- Removable side wall of a robot's cabinet; it also carries the operator's fittings.
- Datum: x from the cabinet's middle to the rear, z up from the wall's lower edge. The wall may be 440 mm high.
- It lies between two corner posts. The front one's round begins at x = -290 mm, the rear one's at x = 289 mm below and 212 mm at the top.
- M4 threads in the posts: x = -280 at z = 42, 222 and 402; and (273.5, 32.7), (242.2, 209.9), (211, 387.2).
- A meter plate of 260 × 92 mm, centred at (48, 370), and a socket plate of 170 × 210 mm, centred at (-185, 187), lie on its outside. The bodies of their fittings reach inward and stay 13 mm or more inside the plates' edges.
- Snap-in charge inlet: hole 58 mm at (-169, 44). Snap-in lamp: hole 14 mm at (-100, 406).
- People brush past it. One a year.

This wall carries no load but its fittings, so 1.52 mm 5052 sheet is enough, laser-cut flat and anodised.

Its outline is a trapezoid that follows the leaning rear post, with a 0.3 mm seam at each post. Six 5 mm holes give the M4 screws half a millimetre of play each way, since the posts' threads won't all line up exactly.

Behind each fittings plate the wall has one large window, 11 mm smaller than the plate on every side. All the fittings' bodies pass through it. A change of meter or socket then needs a new small plate and leaves the wall alone. The border carries four 4.1 mm rivet holes per plate, 7 mm inside the plate's edges.

The charge inlet and the lamp snap straight into the wall through their own holes. Straight from the laser, the cut edges of the outer face would be sharp, and people touch them. So they are all broken by 0.3 mm after cutting, before the wall is anodised.

The part in build123d (millimetres):

```python
"""Left wall. x runs from the cabinet's middle to the rear, y up from the floor: the wall's lower edge lies at y = 318. z points outward from the inner face."""

import math
from functools import cache
from build123d import *

LENGTH, WIDTH, CORNER = 660, 530, 40
SHEET = 1.52
WAIST_Z = 318
TOP_Z = 758
LEAN = 10  # of the rear wall
SEAM = 0.3
EDGE = 0.3  # break of the outer face's cut edges
WING = 20
WALL_SCREW_Z = (360, 540, 720)
METER_PLATE, SOCKET_PLATE = (48, 688, 260, 92), (-185, 505, 170, 210)
CHARGE_INLET, PILOT_LAMP = (-169, 362, 62, 62, 31), (-100, 724, 18, 18, 9)
BEZEL = 2  # by which a fitting overlaps its hole
X = Vector(1, 0, 0)
Y = Vector(0, 1, 0)
CUT = Mode.SUBTRACT


def face_at(origin, normal, x_dir=None):
    """A place whose z points along normal."""
    normal = Vector(normal)
    return Plane(origin, x_dir or (Y if abs(normal.X) > 0.5 else X), normal).location


def outline(points, plane=Plane.XY, radius=0):
    """A closed sketch through points; a third number rounds that corner."""
    with BuildSketch(plane) as sketch:
        Polygon(*[point[:2] for point in points], align=None)
        for point in points:
            if r := point[2] if len(point) > 2 else radius:
                fillet(sketch.vertices().sort_by_distance((*point[:2], 0))[0], r)
    return sketch.sketch


def half_section(points):
    """The sketch of a turned shape, from (diameter, z); a third number chamfers that corner."""
    flat, path = [Vector(point[0] / 2, point[1]) for point in points], []
    for k, (here, point) in enumerate(zip(flat, points)):
        sides = flat[k - 1], flat[(k + 1) % len(flat)]
        path += [here + (side - here).normalized() * point[2] for side in sides] if len(point) > 2 else [here]
    return outline([(p.X, p.Y) for p in path], Plane.XZ)


@cache
def turned(*points):
    with BuildPart() as part:
        revolve(half_section(points), Axis.Z)
    return part.part


def drilled(d, depth):
    return turned((0, 0), (d, 0), (d, -depth), (0, -depth))


def holes(places, shape):
    """Cuts a hole of that shape at each place."""
    with Locations(*places):
        add(shape, mode=CUT)


SLOPE = math.tan(math.radians(LEAN))
REAR_WALL = Pos(LENGTH / 2, 0, WAIST_Z) * Rot(0, -LEAN, 0)  # x out of the wall, z up it
POST_X, POST_Y = LENGTH / 2 - CORNER, WIDTH / 2 - CORNER  # centres of the corners


def rear_x(z, inward=0):
    """Where the leaning wall, or a plane so far inside it, passes the height z."""
    return LENGTH / 2 - (z - WAIST_Z) * SLOPE - inward / math.cos(math.radians(LEAN))


def at_points(points, z):
    return [Pos(x, y, z) for x, y in points]


def wing_holes(heights, wings="xy"):
    return [face_at((CORNER - SHEET, -WING / 2, z), X) if wing == "x" else face_at((-WING / 2, CORNER - SHEET, z), Y) for wing in wings for z in heights]


def rear_post_place(side):
    return REAR_WALL * Pos(-CORNER, side * POST_Y, -WAIST_Z)


def fitting_hole(fitting):
    x, y, width, height, radius = fitting
    with BuildSketch() as sketch:
        with Locations((x, y)):
            if 2 * radius == width:
                Circle(radius - BEZEL)
            else:
                RectangleRounded(width - 2 * BEZEL, height - 2 * BEZEL, 1)
    return sketch.sketch


def panel(points, screws=(), rivets=(), openings=(), t=SHEET):
    with BuildPart() as part:
        extrude(outline(points), t)
        for opening in openings:
            extrude(opening, t, mode=CUT)
        for where, d in (screws, 5), (rivets, 4.1):
            if where:
                holes(at_points(where, t), drilled(d, t))
        chamfer(faces().sort_by(Axis.Z)[-1].edges(), EDGE)  # people brush past the outer face
    return part.part


def oblong(half, low, high, x=0):
    return [(x - half, low), (x + half, low), (x + half, high), (x - half, high)]


def side_wall_screws(side):
    """side: 1 for the left wall, whose x runs to the rear."""
    leaning = [(rear_post_place(1) * place).position for place in wing_holes(WALL_SCREW_Z, "y")]
    return [(side * (WING / 2 - POST_X), z) for z in WALL_SCREW_Z] + [(side * p.X, p.Z) for p in leaning]


def side_wall_outline(side):
    return [(side * (SEAM - POST_X), WAIST_Z), (side * rear_x(WAIST_Z, CORNER + SEAM), WAIST_Z), (side * rear_x(TOP_Z, CORNER + SEAM), TOP_Z), (side * (SEAM - POST_X), TOP_Z)]


def plate_outline(plate, inset=0):
    x, y, width, height = plate
    return [(*point, 3) for point in oblong(width / 2 - inset, y - height / 2 + inset, y + height / 2 - inset, x)]


def plate_rivets(plate):
    return [point[:2] for point in plate_outline(plate, 7)]


@cache
def make_left_wall():
    windows = [outline(plate_outline(plate, 11)) for plate in (METER_PLATE, SOCKET_PLATE)]
    return panel(side_wall_outline(1), side_wall_screws(1), plate_rivets(METER_PLATE) + plate_rivets(SOCKET_PLATE), windows + [fitting_hole(CHARGE_INLET), fitting_hole(PILOT_LAMP)])


result = make_left_wall()
```
